A shaft across the pusher bridge turns two chain sprockets together. Datum: the bridge's middle, x toward the motor.

The sprockets have a 30 mm bore, with the middle of their teeth at x = ±219 and hubs pointing inward, which end 30 mm from there, at ±189. They take keys 8 × 7 × 28 mm. At x = -338 a flange bearing for a 30 mm shaft begins and reaches to -378. At the other end the shaft is carried only by the gearmotor's hollow output, also 30 mm, from x = 340 to 542, with a 63 mm key centred at 458. The shaft goes in from the motor's side, through gearmotor wall and sprockets.

At peak each chain pulls 1.1 kN on a 61 mm radius, both the same way; normal running is half that. It reverses every few seconds, two shifts a day. Thirty a year.

All bores are 30 mm, so the shaft is plain bright C45 bar of that size, without shoulders. It can be threaded through everything from one side, and the sprockets are set where the chains want them. It is sawn to 908 mm, from x = -380, just through the bearing, to 528, inside the gearmotor's sleeve. Three keyways, 8 mm wide and 4 mm deep, are then milled in one line, in one clamping: 28 mm long at ±204 under the hubs and 63 mm at 458.

The weakest place is the keyway of the sprocket nearer the motor. With the sleeve's middle as support, the peak moment there is about 0.22 kNm. On the 26 mm core that is left, it gives 126 MPa in bending, and the 134 Nm of torque gives 39 MPa in shear. In normal running both halve, which C45 bears with the constant reversing. It isn't painted, as bearing and hubs must slide on.

The model, in build123d:

```python
"""Pusher drive shaft. It lies along z, which is the brief's x: from the bridge's middle toward the motor."""

from collections import namedtuple
from build123d import *

SIDES = (-1, 1)
CHANNEL_180 = {"type": "channel", "w": 180, "h": 70, "wall": 8}  # the channels are cold formed; their corners are drawn sharp
TRACK = {"type": "channel", "w": 65, "h": 30, "wall": 6}  # roller track for 52 mm rollers
SHAFT_D = 30
Key = namedtuple("Key", "w h depth")  # DIN 6885, by shaft diameter
KEYS = {20: Key(6, 6, 3.5), 30: Key(8, 7, 4), 60: Key(18, 11, 7)}
Chain = namedtuple("Chain", "pitch roller inner wide high")  # ISO 606; wide is over the pins
CHAIN_12B = Chain(19.05, 12.07, 11.68, 22.7, 16.1)
Sprocket = namedtuple("Sprocket", "chain teeth bore hub long key screw")  # key and set screw as (length), (thread, length)
TRACK_ROLLER_W = 24
TRACK_ROLLER_COLLAR = 1.5
MOTOR_KEY = 63
MOTOR_KEY_AT = 120
MOTOR_SHAFT_IN = 190
SHAFT_TAIL = 42  # a shaft ends this far beyond its bearing's seat
CHEEK_T = 12
FOLLOWER_REACH = TRACK["wall"] + 0.8 + TRACK_ROLLER_W + TRACK_ROLLER_COLLAR  # from a track's back to the face that carries the follower
CHAIN_REACH = 62
BRIDGE_X = 400
BRIDGE_WEB_X = BRIDGE_X - CHANNEL_180["h"]
PUSHER_SPROCKET = Sprocket(CHAIN_12B, 20, SHAFT_D, 70, 30, 28, (8, 12))
PUSHER_X = BRIDGE_WEB_X - FOLLOWER_REACH - 4.5
PUSHER_CHAIN_X = PUSHER_X - CHEEK_T - CHAIN_REACH
PUSHER_SEATS = [(s * PUSHER_CHAIN_X, -s) for s in SIDES]


def rounds(d, start, end, points=((0, 0),), plane=Plane.XY, mode=Mode.ADD):
    with BuildSketch(plane.offset(start)) as sketch:
        with Locations(*points):
            Circle(d / 2)
    extrude(sketch.sketch, end - start, mode=mode)


def keyways(d, seats):
    """Keyways (middle, length) in the +y side of a shaft."""
    with BuildSketch(Plane.ZX.offset(d / 2 - KEYS[d].depth)) as sketch:
        for middle, length in seats:
            with Locations((middle, 0)):
                SlotOverall(length, KEYS[d].w)
    extrude(sketch.sketch, d / 2, mode=Mode.SUBTRACT)


def motor_key(seat):
    return [(seat + MOTOR_KEY_AT, MOTOR_KEY)]


def driven_shaft(seat, keys):
    rounds(SHAFT_D, -seat - SHAFT_TAIL, seat + MOTOR_SHAFT_IN)
    keyways(SHAFT_D, keys + motor_key(seat))


def sprocket_keys(sprocket, seats):
    """The keyways under sprockets at (z, the way that the hub points)."""
    return [(z + s * (sprocket.long - sprocket.key / 2 - 1), sprocket.key) for z, s in seats]


with BuildPart() as piece:
    driven_shaft(BRIDGE_WEB_X + CHANNEL_180["wall"], sprocket_keys(PUSHER_SPROCKET, PUSHER_SEATS))

result = piece.part
```
